- Job: the last gear of a track drive in a tracked robot. It turns the hub that carries the track wheels.
- Hub: hollow steel, 48 mm inside, with a ground seat of 70.01 mm. A key 12 mm wide and 18 mm long stands in it, with its top 38 mm from the axis.
- Along the hub (datum: face of the inner bearing's ring): the hub's 76 mm collar begins at 22 mm. The gear keeps bearing and collar apart.
- Mating pinion: module 2, 42 teeth, 20 degrees, hardened, from 1 to 21 mm, on an axis 104 mm away.
- Room: a bore of 131 mm round the hub's axis.
- Torque: 120 N m rated, 250 N m peak, in both directions.
- Runs in a closed, greased case.
- 80 a year.

The centre distance settles the teeth: 2 × 104 / 2 − 42 = 62, with a tip diameter of 128 mm that clears the bore.

At 250 N m the teeth carry 250 / 0.062 = 4.0 kN. Over a 20 mm face that is roughly 950 MPa of contact stress, too much for merely tempered steel in the long run. So the gear is turned and hobbed from 42CrMo4, broached for its key and then hardened.

Hardening moves the bore, so it is ground last, to 69.96 mm. The 0.05 mm of interference presses with about 30 MPa. At a friction of 0.12 that holds about 560 N m, so the shrink fit carries the torque and the key is a safeguard.

A 76 mm rim stands 1 mm proud on each side. It makes the length up to 22 mm, so bearing and collar touch the rims and not the teeth. The keyway, 3.3 mm deep, runs right through for the broach.

CAD program (build123d, mm):

```python
"""Hub gear. z runs from the inner bearing toward the collar; z = 0 is the first face of the teeth, 1 mm from the bearing's ring."""

import math
from functools import cache
from build123d import *

def polar(radius, angle, x=0, y=0):
    return x + radius * math.cos(math.radians(angle)), y + radius * math.sin(math.radians(angle))


LEAD_IN = 0.5
GEAR_M = 2
GEAR_Z = 62
GEAR_FACE = 20


def outline(points):
    """A closed sketch through corners (x, y) or (x, y, radius)."""
    ends = []
    for before, here, after in zip([points[-1], *points], points, [*points[1:], points[0]]):
        corner, radius = Vector(*here[:2]), here[2] if len(here) > 2 else 0
        back, on = (Vector(*before[:2]) - corner).normalized(), (Vector(*after[:2]) - corner).normalized()
        half = math.radians(back.get_angle(on)) / 2
        reach = radius / math.tan(half)
        ends.append((corner + back * reach, radius and corner + (back + on).normalized() * radius * (1 / math.sin(half) - 1), corner + on * reach))
    edges = []
    for (start, middle, end), following in zip(ends, [*ends[1:], ends[0]]):
        if isinstance(middle, Vector):
            edges.append(Edge.make_three_point_arc(start, middle, end))
        if (following[0] - end).length > 1e-6:
            edges.append(Edge.make_line(end, following[0]))
    return facing_up(edges)


def facing_up(edges):
    face = Face(Wire(edges))
    return face if face.normal_at().Z > 0 else -face


def rect(x0, x1, y0, y1, r=0):
    return outline([(x0, y0, r), (x1, y0, r), (x1, y1, r), (x0, y1, r)])


def disc(d, x=0, y=0):
    return Face(Wire.make_circle(d / 2, Plane((x, y, 0))))


def teeth(module, count, backlash=0.1, play=0, root_blend=0.25):
    """Involute teeth of 20 degrees, the first on +x. With play it is the socket for a spline."""
    pitch_r, involute = module * count / 2, lambda a: math.tan(a) - a
    base, tip, root = pitch_r * math.cos(math.radians(20)), pitch_r + module + play, pitch_r - 1.25 * module + play
    half = lambda r: math.degrees((math.pi * module / 2 - backlash + 2 * play) / (2 * pitch_r) + involute(math.radians(20)) - involute(math.acos(min(base / r, 1))))
    foot, step, edges = root + 0.3 * module, 360 / count, []
    toe = min(half(foot) + math.degrees(root_blend * module / root), 0.47 * step)
    for a in (step * k for k in range(count)):
        for way in (-1, 1):
            edges.append(Edge.make_three_point_arc(*(polar(r, a + way * half(r)) for r in (foot, pitch_r, tip))))
            edges.append(Edge.make_line(polar(foot, a + way * half(foot)), polar(root, a + way * toe)))
        edges.append(Edge.make_three_point_arc(*(polar(tip, a + way * half(tip)) for way in (-1, 0, 1))))
        edges.append(Edge.make_line(polar(root, a + toe), polar(root, a + step - toe)))
    return facing_up(edges)


def half_section(points):
    """The half section of a turned piece through (diameter, z) or (diameter, z, chamfer)."""
    spots, out = [Vector(p[0] / 2, 0, p[1]) for p in points], []
    for k, (spot, point) in enumerate(zip(spots, points)):
        neighbours = (spots[k - 1], spots[(k + 1) % len(spots)])
        out += [spot + (other - spot).normalized() * point[2] for other in neighbours] if len(point) > 2 else [spot]
    return Face(Wire.make_polygon(out))


HERE = Location()


def pad(sketch, z0, z1, on=HERE, draft=0, mode=Mode.ADD):
    """Extrudes one sketch or several from z0 to z1; with draft they narrow on the way."""
    faces = [f if z1 > z0 else -f for s in (sketch if isinstance(sketch, list) else [sketch]) for f in s.faces()]
    extrude([on * Pos(0, 0, z0) * f for f in faces], amount=abs(z1 - z0), taper=draft, mode=mode)


def pocket(sketch, z0, z1, on=HERE, draft=0):
    pad(sketch, z0, z1, on, draft, Mode.SUBTRACT)


def turn(points, mode=Mode.ADD):
    revolve(half_section(points), Axis.Z, mode=mode)


HUB_KEY = (12, 8, 18)
KEYWAY = 3.3
HUB_GEAR_BORE = 69.96


@cache
def hub_gear_blank(bore_d=HUB_GEAR_BORE):
    tip = GEAR_M * (GEAR_Z + 2)
    with BuildPart() as part:
        turn([(bore_d, -1, LEAD_IN), (76, -1), (76, 0), (tip, 0, LEAD_IN), (tip, GEAR_FACE, LEAD_IN), (76, GEAR_FACE), (76, GEAR_FACE + 1), (bore_d, GEAR_FACE + 1, LEAD_IN)])
    return part.part


def keyed_gear(blank, count, bore_d, key):
    with BuildPart() as part:
        add(blank)
        pocket(disc(GEAR_M * (count + 4)) - teeth(GEAR_M, count), 0, GEAR_FACE)
        pocket(rect(0, bore_d / 2 + KEYWAY, -key[0] / 2, key[0] / 2), -1, GEAR_FACE + 1)
    return part.part


@cache
def make_hub_gear():
    return keyed_gear(hub_gear_blank(), GEAR_Z, HUB_GEAR_BORE, HUB_KEY)


result = make_hub_gear()
```
